An RC steering servo needs a base that closes its electronics bay and takes the heads of its case screws. With z = 0 at the base and x, y from the centre:

- The body above meets it at z 5. It is 39 x 20 outside and 36.5 x 17.5 inside, with a post of 2 mm radius round each screw, down to the seam. A ring of 0.6 mm cord lies in the seam, on a 37.2 x 18.2 line.
- Four 2 mm screws at (±16.8, ±7.3), heads 3.5 x 1.3, each with a 0.5 mm cord ring. Heads may not stand out of the base.
- The motor, at x -9.03, is 17 mm wide down to z 2.8, with a 6.8 mm cap down to z 1.4.
- The circuit board's underside is at z 7.3.
- At the +x end a rubber grommet, 7.8 wide, straddles the rim with a 1.7 mm gap between its toes.

It sees splashes and clamping load only. Quantity: 30,000 a year.

The seam ring sets the wall. Its groove is 0.75 mm wide, and its inner edge would break through a 1.25 mm wall. At 1.65 mm the rim keeps a land of about 0.38 mm inside the groove, and it still enters the grommet's gap. Beside the motor there is no room for that land, so it is cut away over 5 mm and the motor itself backs the ring.

The cover is moulded in PA6-GF30 with 1° of draft and a 1.1 mm floor, which leaves 0.3 mm under the motor's cap. The screw heads seat 1.6 mm above the base, which keeps them 0.3 mm inside it; the corners round them are relieved by 0.25 mm. A smaller recess above each head takes its ring, and the post round each screw, solid up to the seam, leaves 3.4 mm of plastic over the head and 2.8 mm over the ring. A low collar round the post's foot keeps 0.8 mm of wall beside the head on the inside.

Six ribs along the sides, with 0.5° of draft, locate the cover in the body with 0.08 mm of play. They end at z 7.0, short of the board. Four shorter ones stand at the two ends, and the pair at the lead's end flanks the grommet.

The model, in FreeCAD:

```python
"""Bottom cover."""

import math

import FreeCAD as App
import Part
from FreeCAD import Vector

CASE_L, CASE_W, CORNER_R = 39, 20, 1.2
Z_SEAM = 5
SEAM_BREAK = 0.12
DRAFT, DEEP_DRAFT = 1, 0.5
BASE_EDGE_R = 0.6
RELIEF_X, RELIEF_Y, RELIEF_DEPTH = 15.1, 4.9, 0.25  # the base's corners stand back round the screws
X_OUT = 9.6
STAGE_1 = (0.3, 10, 46, 0.4, 0.015, 0.055)
STAGE_4 = (0.4, 11, 40, 0.35, 0.01, 0.01)
CENTRES_OPEN = 0.03
X_CENTRE = X_OUT - STAGE_4[0] * (STAGE_4[1] + STAGE_4[2]) / 2
X_MOTOR = X_CENTRE - STAGE_1[0] * (STAGE_1[1] + STAGE_1[2]) / 2 - CENTRES_OPEN
WALL = 1.25
FLOOR_T = 1.1
RIB = 0.8
INSIDE_R = 0.3
ROOM_L, ROOM_W = CASE_L - 2 * WALL, CASE_W - 2 * WALL
SCREW_X, SCREW_Y, POST_R = 16.8, 7.3, 2
SCREW_HEAD_D = 3.5
SCREW_CLEAR = 2.15
Z_SCREW_SEAT = 1.6
SCREW_GLAND_D = 2.8
SCREW_GLAND_H = 0.6
SEAL_L = 37.2
SEAL_W = 18.2
SEAL_R = 1.8
GROOVE_W = 0.75
GROOVE_DEPTH = 0.45
LIP_H = 0.8
LIP_PLAY = 0.05
REST_X = (0, 7, 13.8)  # the cover's ribs
MOTOR_D = 17
Z_BOARD = 7.3
BOARD_FLOAT = 0.3
GROMMET_W = 5.8
GROMMET_LAP = 1
COVER_INSET = 0.4
CORNERS = [(sx * SCREW_X, sy * SCREW_Y) for sx in (-1, 1) for sy in (-1, 1)]


def post(d, z0, z1, at=((0, 0),)):
    """Upright cylinders from z0 to z1."""
    return [Part.makeCylinder(d / 2, z1 - z0, Vector(x, y, z0)) for x, y in at]


def rounded(corners, z):
    """A closed wire at height z round square corners, each given as (x, y, radius)."""
    arcs = []
    for i, (x, y, r) in enumerate(corners):
        before, after = corners[i - 1], corners[(i + 1) % len(corners)]
        p = Vector(x, y, z)
        u = Vector(before[0] - x, before[1] - y, 0).normalize()
        v = Vector(after[0] - x, after[1] - y, 0).normalize()
        arcs.append((p + u * r, p + (u + v) * (r * (1 - math.sqrt(0.5))), p + v * r))
    edges = []
    for arc, following in zip(arcs, arcs[1:] + arcs[:1]):
        edges.append(Part.Arc(*arc).toShape())
        edges.append(Part.LineSegment(arc[2], following[0]).toShape())
    return Part.Wire(edges)


def rounded_rectangle(length, width, r, z, x=0, y=0):
    a, b = length / 2, width / 2
    return rounded([(x + a, y - b, r), (x + a, y + b, r), (x - a, y + b, r), (x - a, y - b, r)], z)


def room_outline(inset, r, z):
    """The inside of the case in plan, between the four screw posts."""
    a, b = ROOM_L / 2 - inset, ROOM_W / 2 - inset
    post_r = POST_R + inset
    c, d = SCREW_X - post_r, SCREW_Y - post_r
    return rounded([
        (a, -d, r), (a, d, r), (c, d, post_r), (c, b, r),
        (-c, b, r), (-c, d, post_r), (-a, d, r), (-a, -d, r),
        (-c, -d, post_r), (-c, -b, r), (c, -b, r), (c, -d, post_r),
    ], z)


def seal_groove():
    way = Vector(0, 0, -GROOVE_DEPTH)
    outer = rounded_rectangle(SEAL_L + GROOVE_W, SEAL_W + GROOVE_W, SEAL_R + GROOVE_W / 2, Z_SEAM)
    inner = rounded_rectangle(SEAL_L - GROOVE_W, SEAL_W - GROOVE_W, SEAL_R - GROOVE_W / 2, Z_SEAM)
    return Part.Face(outer).extrude(way).cut(Part.Face(inner).extrude(way))


def rib(length, width, z1, x, y):
    """A rib from the floor up to z1, narrowing by the deep draft."""
    wires = []
    for z in (FLOOR_T, z1):
        inset = (z - FLOOR_T) * math.tan(math.radians(DEEP_DRAFT))
        a, b = length / 2 - inset, width / 2 - inset
        wires.append(Part.makePolygon([
            Vector(x - a, y - b, z), Vector(x + a, y - b, z),
            Vector(x + a, y + b, z), Vector(x - a, y + b, z), Vector(x - a, y - b, z),
        ]))
    return Part.makeLoft(wires, True, True)


half_l, half_w = ROOM_L / 2 - LIP_PLAY, ROOM_W / 2 - LIP_PLAY

inset = Z_SEAM * math.tan(math.radians(DRAFT))
cover = Part.makeLoft([
    rounded_rectangle(CASE_L - 2 * inset, CASE_W - 2 * inset, CORNER_R - inset, 0),
    rounded_rectangle(CASE_L, CASE_W, CORNER_R, Z_SEAM),
], True, True)
cover = cover.makeFillet(BASE_EDGE_R, [e for e in cover.Edges if abs(e.CenterOfMass.z) < 0.01])
cover = cover.makeChamfer(SEAM_BREAK, [e for e in cover.Edges if abs(e.CenterOfMass.z - Z_SEAM) < 0.01])
cover = cover.cut([
    Part.Face(rounded_rectangle(6, 6, 1.5, 0, sx * (RELIEF_X + 3), sy * (RELIEF_Y + 3))).extrude(Vector(0, 0, RELIEF_DEPTH))
    for sx in (-1, 1) for sy in (-1, 1)
])

inset = (Z_SEAM - FLOOR_T) * math.tan(math.radians(DRAFT))
room = Part.makeLoft([
    room_outline(COVER_INSET + inset, 0.5 - inset, FLOOR_T),
    room_outline(COVER_INSET, 0.5, Z_SEAM),
], True, True)
cover = cover.cut(room).removeSplitter()
cover = cover.makeFillet(INSIDE_R, [e for e in cover.Edges if abs(e.CenterOfMass.z - FLOOR_T) < 0.01])

# room for the motor
cover = cover.cut(Part.makeCone(MOTOR_D / 2 + 0.06, MOTOR_D / 2 + 0.1, Z_SEAM - FLOOR_T, Vector(X_MOTOR, 0, FLOOR_T)))
cover = cover.removeSplitter()
cover = cover.cut(seal_groove())
# here the motor itself backs the seam ring
cover = cover.cut(Part.makeBox(5, SEAL_W, GROOVE_DEPTH, Vector(X_MOTOR - 2.5, -SEAL_W / 2, Z_SEAM - GROOVE_DEPTH)))
cover = cover.removeSplitter()

# collars round the feet of the screw posts
within = Part.makeBox(ROOM_L, ROOM_W, Z_SEAM, Vector(-ROOM_L / 2, -ROOM_W / 2, 0))
collars = [c.common(within) for c in post(SCREW_HEAD_D + 1.8, FLOOR_T, Z_SCREW_SEAT + 1, CORNERS)]
cover = cover.fuse(collars).removeSplitter()

# ribs locate the cover and stop short of the board
ribs = [rib(RIB + 0.1, 1.1, Z_BOARD - BOARD_FLOAT, x, s * (half_w - 0.55)) for x in REST_X for s in (-1, 1)]
cover = cover.fuse(ribs).removeSplitter()
ribs = [
    rib(1.1, RIB + 0.1, Z_SEAM + LIP_H, sx * (half_l - 0.55), sy * (GROMMET_W + 2 * GROMMET_LAP + RIB + 0.3) / 2)
    for sx in (-1, 1) for sy in (-1, 1)
]
cover = cover.fuse(ribs).removeSplitter()

cover = cover.cut(post(SCREW_HEAD_D + 0.2, 0, Z_SCREW_SEAT, CORNERS))
cover = cover.cut(post(SCREW_GLAND_D, 0, Z_SCREW_SEAT + SCREW_GLAND_H, CORNERS))
cover = cover.cut(post(SCREW_CLEAR, 0, Z_SEAM, CORNERS))

result = cover.removeSplitter()
Part.show(result)
```
